This is the outer skin of the door on a vehicle's rear tool compartment.
- The opening is 447.6 mm wide between the jambs. The compartment is 581 high over its floor and top, whose edges the door covers.
- Seen from behind the vehicle, the hinge pins stand 11 mm outside the door's left edge, and need that edge straight.
- Two upright 25 mm steel tubes will be welded to its back, 56.5 and 356.5 mm from the hinge edge, with a cross tube between them. They carry the hinges and the latch's striker.
- When the latch lets go, its sprung ejector pushes the door's back 20 mm outward, 330.5 mm from the hinge edge.
- After the latch lets go, a gloved finger must be able to pull the door, and nothing may stick out behind the vehicle.
- It stands in rain, and 200 are made a year.

The tubes give this door its stiffness, so the skin can be a flat 1.2 mm DC01 sheet, cut by laser in one pass with no folds. It welds to the tubes and is coated with them.

It is 441.6 mm wide, which leaves 3 mm to each jamb, enough for welding error and paint. Its 581 mm height covers the edges of floor and top. The corners are rounded to 4 mm so that they don't cut hands.

The door has neither a handle nor a finger hole. A large finger is about 23 mm wide and a work glove adds some 5 mm, so a 24 mm hole would be about 4 mm too small, and any hole would let rain in. Nor is one needed. The ejector pushes 341.5 mm from the hinge pins and the free edge lies 452.6 mm from them, so that edge comes out by 20 x 452.6 / 341.5 = 26.5 mm. The shut door lies flush with the jambs, so less its own 1.2 mm this leaves about 25 mm between its back and the jamb's face. A finger goes in there flat: a large one is about 18 mm thick at its end, so about 23 mm in the glove, and it can pull behind the edge. The 3 mm gaps at the jambs will still let some rain in.

The model, in build123d:

```python
"""Box door."""

from functools import cache
from build123d import *

RAIL_TOP = 410
DECK_T = 2
DECK_TOP = RAIL_TOP + DECK_T
TUBE = 25
SKIN_T = 1.2
DOOR_T = 1.2
BOX_HALF_W = 250
BOX_TOP = 1018
BOX_FOOT = DECK_TOP + TUBE
HINGE_OUT = 11
HINGE_LEAF = 17


def both_sides(half):
    """An outline that is symmetric about its upright axis, from its right half."""
    return half + [(-u, v) for u, v in reversed(half) if u]


def outline(points, radius=0, plane=Plane.XY):
    with BuildSketch(plane) as sketch:
        with BuildLine():
            Polyline(*points, close=True)
        make_face()
        if radius:
            fillet(sketch.vertices(), radius)
    return sketch.sketch


BOX_INNER = BOX_HALF_W - SKIN_T
BOX_DOOR_HALF = BOX_INNER - HINGE_LEAF - HINGE_OUT


@cache
def make_box_door():
    """The compartment's rear door, drawn as seen from inside: the hinge edge is at +x, the outer face at z = 0, and y is the height above the ground."""
    with BuildPart() as door:
        extrude(outline(both_sides([(BOX_DOOR_HALF, BOX_FOOT), (BOX_DOOR_HALF, BOX_TOP)]), 4), amount=DOOR_T, dir=(0, 0, 1))
    return door.part


result = make_box_door()
```
